Inside the oil damper of a prosthetic knee, this part turns oil pressure into force on the rod's eye. The bore is 10 mm, and the rod's guide and seal are 5 mm. Taking the piston's lower face as datum, with the knee straight, the eye's face is 42.2 mm above; the eye has an M4 x 0.5 thread, 7.2 mm deep. Two bought piston rings, 2.4 mm wide and 8.4 mm inside, do the sealing. A 1.2 mm port in the bore's wall, centred 3.35 mm above the datum, must connect to the oil below the piston during the first 2 mm of downward travel, then close, and open to the rod's side from about 3.6 mm. Pressure reaches 350 bar on either side, for 3 million steps. 1,500 a year.

At 350 bar the rod pulls with 58.9 mm² x 35 MPa = 2.1 kN, and a joint between piston and rod would be one more thing to work loose. So I turn both in one piece from 42CrMo4, then grind the rod and hard chrome it, to a finished 4.96 mm for the seal.

The piston is 9.6 mm across, so that only its rings touch the bore, and 8.8 mm long. Two 2.5 mm grooves hold the rings. Between them is a narrow waist with two 0.8 mm cross holes into a 2.5 mm drilling from below. While the port faces the gap between the rings, oil can pass; then the upper ring moves down over it and, further on, past it.

The rod ends in a shoulder and a 6 mm M4 x 0.5 stud. Its relief is 3.3 mm across, where 2.1 kN gives 240 MPa, with 0.34 mm corner radii against fatigue.

The corner where the rod meets the piston has a 0.8 mm radius. Oil at 350 bar pulls there with 2.1 kN and pushes with 78.5 mm² x 35 MPa = 2.7 kN, so the rod swings between 107 MPa of tension and 142 MPa of compression, which a sharp corner multiplies; over 3 million steps it could crack. There is room for the radius, as the rod's guide stays more than 1 mm above the piston.

The model, in build123d:

```python
"""Piston rod."""

import math
from build123d import *

G = (-13.5, -4)
H = (4.5, -78.5)
JIG_POINT = 118
LEAD = 0.3
DAMPER_L = math.dist(G, H)
BORE = 10
ROD_D = 5
PISTON_W = 20.9
PISTON_D = 9.6
PISTON_L = 8.8
PISTON_RING, RING_GROOVES = (BORE - 0.02, 8.4, 2.4), ((0.7, 3.2), (5, 7.5))  # outside, bore, width; from and to along the piston
WAIST_D, WAIST, WAIST_HOLE_D, PISTON_HOLE = 8.6, (3.7, 4.5), 0.8, (2.5, 5)  # the waist between the rings is drilled through to the lower chamber
ROD_EYE_L = 13.5
ROD_THREAD = 4
ROD_STUD = 6
ROD_RELIEF, ROD_RELIEF_R = 1.4, 0.34
ROD_ROOT_R = 0.8  # where the rod meets the piston, against fatigue
ROD_FIT, ROD_SHOULDER = ROD_D - 0.04, DAMPER_L - ROD_EYE_L - PISTON_W


def contour(nodes, plane):
    """A face of tangent lines and arcs, run anticlockwise. A node is a corner (x, y, radius) or a boss ((x, y), radius)."""
    discs = [(Vector(*n[0]), n[1]) if len(n) == 2 else (Vector(*n[:2]), 0) for n in nodes]
    spans = []
    for (p, r), (q, s) in zip(discs, discs[1:] + discs[:1]):
        way = (q - p).normalized().rotate(Axis.Z, math.degrees(math.asin((r - s) / (q - p).length)))
        out = Vector(way.Y, -way.X)
        spans.append([p + out * r, q + out * s, way])
    for node, before, after in zip(nodes, spans[-1:] + spans, spans):
        if len(node) == 3:
            back = node[2] * math.tan(math.radians(before[2].get_angle(after[2]) / 2))
            before[1], after[0] = before[1] - before[2] * back, after[0] + after[2] * back
    edges = []
    for (start, end, way), after in zip(spans, spans[1:] + spans[:1]):
        assert (end - start).dot(way) > 0, f"the radii overlap near {start}"
        edges.append(Edge.make_line(start, end))
        if (after[0] - end).length > 1e-6:
            edges.append(Edge.make_tangent_arc(end, way, after[0]))
    return plane * Face(Wire(edges))


def side(nodes, y=0):
    return contour(nodes, Plane.XZ.offset(-y))


def sharp(*points):
    return tuple((*p, 0) for p in points)


def lathe(*points):
    """Half of a turned section, (radius, z)."""
    return Plane.XZ * Face(Wire.make_polygon([(r, z) for r, z in points]))


def bore(*steps, lead=LEAD):
    """A stepped hole down from z = 0: (diameter, depth) for each step, with a lead-in."""
    r = steps[0][0] / 2
    points, top = [(0, 1), (r + lead, 1), *([(r + lead, 0)] if lead else [])], lead if lead else -1
    for d, depth in steps:
        points += [(d / 2, -top), (d / 2, -depth)]
        top = depth
    return Solid.revolve(lathe(*dict.fromkeys(points), (0, -top)), 360, Axis.Z)


def drilled(d, depth, point=140):
    """A hole down from z = 0 that ends in the drill's point."""
    return Solid.revolve(lathe((0, 0), (d / 2, 0), (d / 2, -depth), (0, -depth - d / 2 / math.tan(math.radians(point / 2)))), 360, Axis.Z)


def cut(tool, *places):
    for place in places:
        add(place * tool, mode=Mode.SUBTRACT)


WAIST_HOLES = [Rot(0, 0, turn) * Pos(PISTON_D / 2, 0, sum(WAIST) / 2) * Rot(0, 90, 0) for turn in (0, 180)]

r, p, t, top, root = ROD_FIT / 2, PISTON_D / 2, ROD_THREAD / 2, ROD_SHOULDER, ROD_THREAD / 2 - 0.35
with BuildPart() as rod:
    revolve(side((*sharp((0, 0), (p - 0.2, 0), (p, 0.2), (p, PISTON_L - 0.2), (p - 0.2, PISTON_L)), (r, PISTON_L, ROD_ROOT_R), *sharp((r, top - 0.6), (r - 0.2, top)), (root, top, ROD_RELIEF_R), (root, top + ROD_RELIEF, ROD_RELIEF_R),
                  *sharp((t, top + ROD_RELIEF), (t, top + ROD_STUD - 0.35), (root, top + ROD_STUD), (0, top + ROD_STUD)))), Axis.Z)
    for d, (low, high) in (*((PISTON_RING[1] - 0.04, span) for span in RING_GROOVES), (WAIST_D, WAIST)):
        revolve(lathe((d / 2, low), (BORE, low), (BORE, high), (d / 2, high)), Axis.Z, mode=Mode.SUBTRACT)
    cut(drilled(*PISTON_HOLE, JIG_POINT), Rot(180, 0, 0))
    cut(bore((WAIST_HOLE_D, PISTON_D / 2), lead=0), *WAIST_HOLES)

result = rod.part
```
